This is the side wall of a valve box that sits on two beams, and also the panel from which an operator sets the vacuum. Datum: the beams' top, midway between the two rails under the carriage; y back, z up.

- The beams end at y = 100; behind them the box hangs down to z = -70
- Back panel: outer face at y = 220, up to z = 200
- Lid: front at y = -55 up to z = 142, sloping to y = 0, z = 200, then level; one M4 screw at y = -40, z = 124
- An inner plate meets this wall from y = 100 to 104
- To carry outside: a vacuum ejector (body 26 x 52 mm, two M4 threads 36 mm apart, hoses entering between them; its filter and switch reach 47 mm behind its middle, 36 mm below and 42 mm above), a 46 mm gauge and two needle valves with 20 mm knobs, the last three on M10 studs
- Inside, 25 mm is free
- 200 a year

The outline follows the back panel and lid, so the wall closes their ends flush. Over the beams it stays 3 mm clear, and it steps down 1 mm behind their ends. A flat 1.5 mm sheet of DC01 is enough: it is welded to the back panel and inner plate, which stiffen it.

What remains to choose is where the controls go. The ejector sits high, centred at y = 86, z = 163. Its 22 mm hose hole ends at y = 97, just in front of the inner plate, so the hoses come out on the valves' side. Its filter and switch end at y = 133 and z = 205, which is 5 mm above the wall but outside the lid's way.

The gauge is at y = 25, z = 115, towards the front. The two knobs are at y = 72, one above the other and 38 mm apart, which leaves 18 mm between them for fingers.

All holes are laser-cut: 10.5 mm for the studs, 4.5 mm for the screws. Brushing breaks the edges by 0.3 mm, and the wall is powder-coated with the welded box.

CAD program (build123d, mm):

```python
"""Hood right."""

from collections import Counter
from build123d import *

RIGHT = (1, 0, 0)
LEFT = (-1, 0, 0)
BACK = (0, 1, 0)
UP = (0, 0, 1)
CLEAR = {3: 3.4, 4: 4.5, 5: 5.5, 6: 6.6, 8: 9, 10: 10.5}
SHEET = 1.5
EDGE_BREAK = 0.3  # on the cut edges that a hand meets, where the piece is too large to tumble
FRAME_BACK = 100
HOOD_FRONT = -55
HOOD_KNEE = 142
HOOD_TOP = 200
HOOD_BACK = 220
HOOD_FLOOR = -70
LID_SIDE_HOLE = (-40, 124)
GAUGE, THROTTLES, EJECTOR_HOLES, EJECTOR_PORT = (25, 115), [(72, 78), (72, 40)], [(86, 145), (86, 181)], (86, 163)


def facing(point, way, x=None):
    """The place at a point whose z points along way."""
    return Plane(Vector(point), x_dir=x, z_dir=way).location


def rounds(points, way, d, length, mode=Mode.ADD):
    with Locations(*[facing(point, way) for point in points]):
        Cylinder(d / 2, length, align=(Align.CENTER, Align.CENTER, Align.MIN), mode=mode)


def outline(corners, plane=Plane.XY):
    """A polygon on a plane; a corner's third number is its radius."""
    with BuildSketch() as sketch:
        area = sum(a[0] * b[1] - a[1] * b[0] for a, b in zip(corners, corners[1:] + corners[:1]))
        Polygon(*[c[:2] for c in (corners if area > 0 else corners[::-1])], align=None)
        for u, v, radius in (c for c in corners if len(c) == 3):
            fillet(sketch.vertices().sort_by_distance((u, v, 0))[0], radius)
    return plane * sketch.sketch


def prism(corners, axis, start, end, mode=Mode.ADD):
    """An outline drawn along x (corners are y, z), y (x, z) or z (x, y)."""
    plane, way = {"x": (Plane.YZ.offset(start), RIGHT), "y": (Plane.XZ.offset(-start), BACK), "z": (Plane.XY.offset(start), UP)}[axis]
    extrude(outline(corners, plane), end - start, dir=way, mode=mode)


def pierce(points, way, d, depth):
    """Holes that are cut with the outline."""
    rounds(points, way, d, depth, Mode.SUBTRACT)


def break_edges(part, t, size):
    """Chamfers a sheet's outline on both faces, but not its round holes; size 0 leaves all edges as the laser cuts them."""
    if size:
        sides = [face for face in part.faces() if all(abs(edge.length - t) > 0.001 for edge in face.edges())]
        rims = Counter(edge for face in sides for edge in face.edges() if not edge.is_closed)
        chamfer([edge for edge, count in rims.items() if count == 1], size)


def hood_side():
    prism([(HOOD_FRONT, 3), (HOOD_FRONT, HOOD_KNEE, 3), (0, HOOD_TOP, 3), (HOOD_BACK, HOOD_TOP, 3), (HOOD_BACK, HOOD_FLOOR, 3), (FRAME_BACK + 1, HOOD_FLOOR), (FRAME_BACK + 1, 3, 1)], "x", -SHEET / 2, SHEET / 2)
    pierce([(SHEET / 2, *LID_SIDE_HOLE)], LEFT, CLEAR[4], SHEET)


edge = EDGE_BREAK

with BuildPart() as p:
    hood_side()
    pierce([(SHEET / 2, y, z) for y, z in (GAUGE, *THROTTLES)], LEFT, CLEAR[10], SHEET)
    pierce([(SHEET / 2, y, z) for y, z in EJECTOR_HOLES], LEFT, CLEAR[4], SHEET)
    pierce([(SHEET / 2, *EJECTOR_PORT)], LEFT, 22, SHEET)
    break_edges(p.part, SHEET, edge)

result = p.part
```
